Five extension springs pull an exercise carriage toward this cross member, which the user lifts by hand into one of four pairs of notches.

1. The notches are 19.6 mm wide and lean 40° from the vertical. They are cut in two wooden racks whose faces are 540 mm apart; the notches' closed backs are 586 mm apart.
2. Five hooks with M6 threads, at 0, ±60 and ±120 mm from the middle, must stay level and point at the carriage.
3. Greatest pulls, all level: 227 N in the middle, 65 N at ±60 and 116 N at ±120.
4. It must not turn in the notches or jam endwise.
5. Sweaty hands and humid air. 400 a year.

The pulls add up to 589 N over a 540 mm span, which makes 62 N·m in the middle, just where a hook hole weakens the bar. A 22.225 mm round steel bar with a 6 mm hole along the pull sees about 106 MPa there, which drawn free-cutting steel bears easily. That grade also suits the sawing, milling and tapping.

Round ends would let the hooks droop, so each end has two flats, 19 mm across, with 0.6 mm of play in the notch. The flats are 25 mm long and 22 mm of the bar lies in each notch, so the run-out stays clear of the wood. A length of 584 mm leaves 2 mm endwise.

The flats lean with the notch, so the five M6 holes are drilled 40° off square to them, which brings the hooks level. The bar is zinc-plated.

The model, in CadQuery:

```python
"""Gear bar. The flats on its ends lie along z. They fit the notches, and keep the hooks level."""

import cadquery as cq

WIDTH = 660
BOARD = 30
INSIDE = WIDTH / 2 - BOARD
NOTCH_LEAN = 40
GEAR_BAR = 22.225
RACK_BACK = 7
GEAR_BAR_L = 2 * (INSIDE - RACK_BACK) - 2
FLATS, FLAT_L, FLAT_R = 19, 25, 6.35  # on the bar's ends: across, length, run-out
SPRING_Y = [60 * i for i in range(-2, 3)]

flats = (
    cq.Workplane("XY")
    .rarray(FLATS + GEAR_BAR, GEAR_BAR_L, 2, 2)
    .box(GEAR_BAR, 2 * (FLAT_L + FLAT_R), 2 * GEAR_BAR)
    .edges("|Z")
    .fillet(FLAT_R)
)

holes = (
    cq.Workplane("YZ")
    .pushPoints([(y, 0) for y in SPRING_Y])
    .circle(6 / 2)  # M6
    .extrude(GEAR_BAR, both=True)
    .rotate((0, 0, 0), (0, 1, 0), NOTCH_LEAN)
)

bar = (
    cq.Workplane("XZ")
    .circle(GEAR_BAR / 2)
    .extrude(GEAR_BAR_L / 2, both=True)
    .cut(flats)
    .cut(holes)
)

result = bar
```
